The arms of a wearable lifting suit hang on free-swinging hinges. This is the pin on which one of these hinges turns.

- The outer member is a fork with two 6 mm ears, 54.2 mm over their outer faces, with 8.0 mm holes.
- The inner member turns on two PTFE-lined bushes of 8.02 mm bore. Their middles lie 16.25 mm to either side of the hinge's middle.
- The hinge must pass a moment of 40 Nm across the pin's axis while it swings by hand.
- The pin must stay in place in any position, yet come out with hand tools when an arm is removed.
- It is worn against clothing, so no oil or grease.
- 40 a year.

The ears' middles lie 48.2 mm apart, so 40 Nm puts 830 N on each. From there to the bush is 7.9 mm, which bends an 8 mm pin to about 130 MPa. Strength is no problem; the surface matters more, since a dry PTFE lining lasts only on a hard, smooth shaft. The pin is turned from 420 stainless, hardened to 48 HRC and ground to 7.97 mm, which slides into ears and bushes.

A head 12 mm across and 2 mm thick stops one end. At the other, a 6 mm groove takes an E-clip, which comes off with a screwdriver. From head to groove is 54.3 mm, so the fork has 0.1 mm of end play and isn't squeezed. The groove lies outside the ears, where no bending reaches it. A chamfered tip leads the pin through the bushes.

CAD program (OpenSCAD, mm):

```openscad
// Hinge pin. z = 0 is the underside of its head, 27.1 mm from the hinge's middle; the shank runs toward -z.

$fn = 96;

KNUCKLE_HIGH = 40;
EAR_T = 6;
BUSH_FLANGE_T = 1;
PIN_D = 8;
PIN_PLAY = 0.03;
END_PLAY = 0.1;
FORK_GAP = KNUCKLE_HIGH + 2 * (BUSH_FLANGE_T + END_PLAY);
PIN_HEAD = [12, 2];
CLIP_GROOVE = 6;
CLIP_T = 0.7;
PIN_TIP = 3;

FORK_HALF = FORK_GAP / 2 + EAR_T;
PIN_GRIP = 2 * FORK_HALF + END_PLAY;

r = (PIN_D - PIN_PLAY) / 2;
groove = -PIN_GRIP;
tip = -PIN_GRIP - PIN_TIP;

module pin() {
    // Half section of a round piece, as [radius, z].
    rotate_extrude()
        polygon([
            [0, tip],
            [r - 0.6, tip],
            [r, tip + 0.6],
            [r, groove - CLIP_T - 0.05],
            [CLIP_GROOVE / 2, groove - CLIP_T - 0.05],
            [CLIP_GROOVE / 2, groove],
            [r, groove],
            [r, 0],
            [PIN_HEAD[0] / 2, 0],
            [PIN_HEAD[0] / 2, PIN_HEAD[1]],
            [0, PIN_HEAD[1]]
        ]);
}

pin();
```
